- Hangs a thruster, whose axis leans 10° from upright, its top toward the beam's upright leg, under a level beam on an underwater vehicle.
- Datum: middle of the upper screw pair on the thruster's flat pad. Distances run along the thruster's axis.
- Pad: 24 mm wide, with four holes for 2.9 mm tapping screws, 14 mm apart across and 12 mm along. The thruster's axis is 53 mm behind the pad face.
- Beam underside: 18.2 mm above the datum, at a point 4.8 mm out from the pad face. Two 4.5 mm holes, 18 mm apart, lie level through that point.
- The beam's upright leg stands 10.5 mm beyond those holes.
- A 5 mm cable leaves the pad 9.8 mm above the datum, sloping 21° down from square to the pad (31° from level), and needs protection from chafing.
- Thrust 64 N, either way. Sea water.
- 240 a year.

The pad and the beam are two flat faces 10° from square, so a block with one mitred end joins them. It is sawn from 28 x 10 mm 6061 bar, about 36 mm long, then drilled and anodised. The lean is in the saw cut, and nothing has to be bent or set.

Ten millimetres of thickness leaves about 3 mm each side of the two M4 threads where they enter the mitred end. They are 8.5 mm deep. It also stays clear of the beam's leg.

The thrust acts 58 mm from those screws, a moment of 3.7 N m. The block would tip about an edge 5 mm away, so each screw sees about 370 N plus its 32 N share of thrust. An M4 tightened normally holds several times that.

Four 3.4 mm holes match the pad. An 8 mm hole, drilled at the cable's slope between the M4 threads, takes a rubber sleeve round the cable.

CAD program (CadQuery, mm):

```python
"""Hanger. The origin is on the thruster's axis, x points out of the pad and z up along the axis; the brief's datum is at (53, 0, -38)."""

import math
import cadquery as cq

BEAM_TOP = 238
BEAM_T = 4
MOUNT_T, HANGER_W, HANGER_L, HANGER_SCREW_X, HANGER_SCREW_Y = 10, 28, 35, 109.5, 9
GROMMET_D = 8
LIFT_X, LIFT_Y, LIFT_Z, LIFT_LEAN = 163, 73.5, 263.5, 10
POD_L = 28
PAD_X = 53
PAD_BOTTOM = -56
PAD_SCREWS = [(y, z) for y in (-7, 7) for z in (-38, -50)]
LEAD_X = 12.5
LEAD_KNEE_Z = -12.7
LEAD_SLOPE = 21
PITCH = {4: 0.7}
CLEAR = {3: 3.4}
SIDES = (1, -1)


def tapped(size, depth):
    """A thread of that depth, down from the origin, in a hole drilled three pitches deeper; it ends in the drill's point."""
    d = size - PITCH[size]
    deep = depth + 3 * PITCH[size]
    return (
        cq.Workplane("XZ")
        .polyline([
            (0, 1), (size / 2, 1), (size / 2, -depth), (d / 2, -depth),
            (d / 2, -deep), (0, -deep - 0.3 * d),
        ])
        .close()
        .revolve(360, (0, 0, 0), (0, 1, 0))
        .val()
    )


LIFT_PLACE = (
    cq.Location((LIFT_X, -LIFT_Y, LIFT_Z))
    * cq.Location((0, 0, 0), (0, 0, 1), 180)
    * cq.Location((0, 0, 0), (0, 1, 0), LIFT_LEAN)
)
HANGER_SEAT = LIFT_PLACE.inverse * cq.Location((HANGER_SCREW_X, -LIFT_Y, BEAM_TOP - BEAM_T))
SLOPE = math.radians(LEAD_SLOPE)
LEAD_OUT = (math.cos(SLOPE), 0, -math.sin(SLOPE))
LEAD_AT_PAD = (PAD_X, 0, LEAD_KNEE_Z - (PAD_X - LEAD_X) * math.tan(SLOPE))

hanger = cq.Workplane("XY", origin=(PAD_X + MOUNT_T / 2, 0, PAD_BOTTOM)).box(
    MOUNT_T, HANGER_W, POD_L + HANGER_L, centered=(True, True, False)
)

# the leaning seat under the beam
above = cq.Workplane("XY").box(60, 60, 60, centered=(True, True, False)).val()
hanger = hanger.cut(cq.Workplane(obj=above.moved(HANGER_SEAT)))

# the lead's hole
lead = (
    cq.Workplane(cq.Plane(LEAD_AT_PAD, (0, 1, 0), LEAD_OUT))
    .workplane(offset=-2)
    .circle(GROMMET_D / 2)
    .extrude(MOUNT_T + 5)
)
hanger = hanger.cut(lead)

# the pad's screws
pad_screws = (
    cq.Workplane("YZ", origin=(PAD_X - 1, 0, 0))
    .pushPoints(PAD_SCREWS)
    .circle(CLEAR[3] / 2)
    .extrude(MOUNT_T + 2)
)
hanger = hanger.cut(pad_screws)

# the threads in the seat
thread = tapped(4, 8.5)
for s in SIDES:
    place = HANGER_SEAT * cq.Location((0, s * HANGER_SCREW_Y, 0))
    hanger = hanger.cut(cq.Workplane(obj=thread.moved(place)))

result = hanger
```
